- One of four upright posts on the moving tray of a laboratory shaker. A padded lid is locked to them at any height, to hold down stacks of plates.
- Datum: the tray's top face, on the post's axis.
- Foot: a steel collar stands on the tray. Its bore is 8.2 mm up to 1.4 mm of height, then widens evenly to 9.5 mm at 4 mm.
- Below the datum lie 2.5 mm of tray and a 6 mm gusset, both with 8.2 mm holes, then 18 mm of free height.
- A 12 mm thick block with a 9.8 mm bore slides on the post, its centre up to 148 mm high. An M6 screw in it presses on the post with about 1,250 N.
- The user lifts the lid and blocks off over the top, and puts them back, without tools.
- Load: about 60 N sideways at 136 mm, going round 37 times a second.
- Wiped with detergent and 70% ethanol.
- 8,000 a year are needed.

Bending at the foot decides this part. There the post narrows to 8 mm, and 60 N x 135 mm / 50 mm³ gives about 160 MPa, reversed on every turn. Thread and taper add notches. Hardened 17-4PH stainless steel leaves margin for that, withstands the cleaning and resists dents from the clamping screw.

The foot must have no play, or it would hammer. A taper from 8 to 9.5 mm, over 3 mm of height, is drawn into the collar by a nut below. The M8 stud is 16 mm long: 8.5 mm for tray and gusset, 7.5 mm for a high nut. A 3 mm hexagon socket in its end lets a key hold the post while the nut is turned.

Above the taper the post keeps the 9.5 mm of its bar, so only the ends are turned. It slides in the block with 0.15 mm all round. It is 160 mm high and straight up to 155 mm, just above the highest block. The domed tip leads the blocks back on.

The model, in OpenSCAD:

```openscad
// Post.

$fn = 96;

POST_D = 9.5;
POST_H = 160;
POST_STUD = 16;
CONE_LOW = 1;
CONE_TOP = 4;
POST_SOCKET = [3, 4];

eps = 0.01;

r = POST_D / 2;
key = POST_SOCKET[0];
deep = POST_SOCKET[1];

stud_profile = [
    [3.2, -POST_STUD],
    [4, 0.8 - POST_STUD],
    [4, CONE_LOW],
    [POST_D / 2, CONE_TOP]
];

// The solid inside a turned profile that runs from the bottom up.
module round_bar(profile) {
    rotate_extrude()
        polygon(concat(
            [[0, profile[0][1]]],
            profile,
            [[0, profile[len(profile) - 1][1]]]
        ));
}

// A hexagonal socket with a round bore that runs 1 deeper.
module socket() {
    translate([0, 0, -POST_STUD - eps]) {
        cylinder(r = key / 2 / cos(30), h = deep + eps, $fn = 6);
        cylinder(r = key / 2 - 0.05, h = deep + 1 + eps);
    }
}

module post() {
    steps = $fn / 4;
    dome = [
        for (i = [0 : steps - 1])
            let (a = 90 * i / steps)
            [r * cos(a), POST_H - r + r * sin(a)]
    ];

    difference() {
        round_bar(concat(stud_profile, dome, [[0, POST_H]]));
        socket();
    }
}

post();
```
